Two slender struts steady the top of the rover's drill tower and set it plumb. Each is 772 mm between the centres of its end joints, which are free to swivel. Your part is the long middle piece of one strut; we build four struts a year.

At each end a turned aluminium ferrule is glued in. Its spigot is 15.9 mm in diameter and 18 mm long, and the shoulders of the two ferrules are 545 mm apart. Length is adjusted at the end joints, so your part needs no thread.

The strut takes 800 N, push or pull, when one side alone resists a sideways shove at the tower's top. It stands in the open, where tools and hands knock it. There is ample room around it.

With swivelling ends and 800 N of push, buckling decides, not strength. The spigots fix the bore at 16 mm, and a 2 mm wall makes it 20 × 2 mm tube, a stock size.

Its second moment of area is π/64 × (20⁴ − 16⁴) = 4,640 mm⁴. Over the full 772 mm, Euler's load for aluminium is π² × 70,000 × 4,640 / 772² = 5.4 kN, nearly seven times the need as far as this piece is concerned. A thinner wall would also carry the load, but would dent more easily when a tool strikes it.

I use 6061-T6, sawn square to 545 mm, so that both ferrules bear on their shoulders and push passes through metal. The glue only has to carry pull. The 0.05 mm gap round each spigot leaves room for it. The outside is painted white, with the bores masked to keep the glue on bare metal.

CAD program (CadQuery, mm):

```python
"""Strut tube."""

import math
import cadquery as cq

PLATE = 12
EYE_BALL, EYE_SPACER, EYE_REACH = 14, 3, 30  # ball's width; its spacer; from its centre to the ferrule
EYE_OFF = EYE_SPACER + EYE_BALL / 2
LINK_D = 20
LINK_WALL = 2
FERRULE_COLLAR = 12
BAR_Y = 195
TUBE = 25
BODY_FRONT = -385
BODY_REAR = 425
CROSS_Y = (BODY_FRONT + TUBE / 2, -75, BAR_Y, BODY_REAR - TUBE / 2)
PROFILE = 40
UPRIGHT_X = 165
UPRIGHT_Y = 50
UPRIGHT_OUT = UPRIGHT_X + PROFILE / 2
STRUT_TOP, STRUT_LOW = (UPRIGHT_OUT + PLATE + EYE_OFF, UPRIGHT_Y, 1400), (308, CROSS_Y[1], 645)
STRUT_L = math.dist(STRUT_TOP, STRUT_LOW)
SHANK_L = 143
STRUT_TUBE_L = STRUT_L - SHANK_L - 2 * (EYE_REACH + FERRULE_COLLAR)
bore = LINK_D - 2 * LINK_WALL
outside = LINK_D
high = STRUT_TUBE_L

sleeve = cq.Workplane("XY").circle(outside / 2).circle(bore / 2).extrude(high)

result = sleeve
```
